We need a holder for a row of 12 fusion splice sleeves in a fibre tray. The sleeves are 2.4 mm across and 40 mm long. They are pressed in by finger and lifted out again when a splice is redone, and the fibre at their ends must not be strained.

Datum: the middle of the tray's two 3.4 mm locating holes, 16 mm apart along the sleeves, in a floor 0.8 mm thick. Nothing may show below the floor. Across the sleeves, 21 mm is free on one side of the datum and 23 on the other. Above the floor, 12 mm is free. The sleeves' ends should stand clear of the holder, so that they can be gripped.

Two to a tray, 8,000 a year. Dry indoor air.

Sleeves vary a little and must go in without force, so the grip should come from the material. I press the holder in NBR rubber. The mould parts at the flat back, and the grooves' lips strip off.

Twelve grooves at 3.3 mm pitch make a block 41 mm wide, within the 44 that are free. Each has a round 2.3 mm seat, which squeezes the sleeve by 0.1 mm. Above it the throat is 2 mm wide, so the lips yield 0.2 mm on each side and then close over the sleeve. The mouth flares to 2.7 mm to guide it in. One millimetre of rubber stays between seats.

The block is 24 mm long, which leaves 8 mm of sleeve at each end for the fingers. It is 6 mm high. Two pegs, 3.4 across and 0.8 long, fill the floor's holes and end flush below; adhesive under the flat back holds it down.

The part in CadQuery (millimetres):

```python
"""Splice holder."""

import cadquery as cq

TRAY_T = 0.8
TIE_HOLE_D = 3.4
COMB_L = 24
COMB_H = 6
COMB_PEG_Y = 8
GROOVES = 12
GROOVE_PITCH = 3.3
SEAT_D, SEAT_Z, THROAT, FLARE = 2.3, 3.7, 2, (2.7, 0.8)  # a groove for 2.4 sleeves: round seat, lips and lead-in

seat = cq.Workplane("XZ").center(0, SEAT_Z).circle(SEAT_D / 2).extrude(COMB_L / 2, both=True)
throat = (
    cq.Workplane("XZ")
    .center(0, SEAT_Z + COMB_H / 2)
    .rect(THROAT, COMB_H)
    .extrude(COMB_L / 2, both=True)
)
flare = (
    cq.Workplane("XZ")
    .polyline([
        (-FLARE[0] / 2, COMB_H),
        (-THROAT / 2, COMB_H - FLARE[1]),
        (THROAT / 2, COMB_H - FLARE[1]),
        (FLARE[0] / 2, COMB_H),
    ])
    .close()
    .extrude(COMB_L / 2, both=True)
)
groove = seat.union(throat).union(flare)
grooves = cq.Workplane("XY").rarray(GROOVE_PITCH, 1, GROOVES, 1).eachpoint(groove.val())

# pegs locate it in the tray's floor
pegs = (
    cq.Workplane("XY")
    .rarray(1, 2 * COMB_PEG_Y, 1, 2)
    .circle(TIE_HOLE_D / 2)
    .extrude(-TRAY_T)
)

comb = (
    cq.Workplane("XY")
    .box(GROOVES * GROOVE_PITCH + 1.4, COMB_L, COMB_H, centered=(True, True, False))
    .cut(grooves)
    .union(pegs)
)

result = comb
```
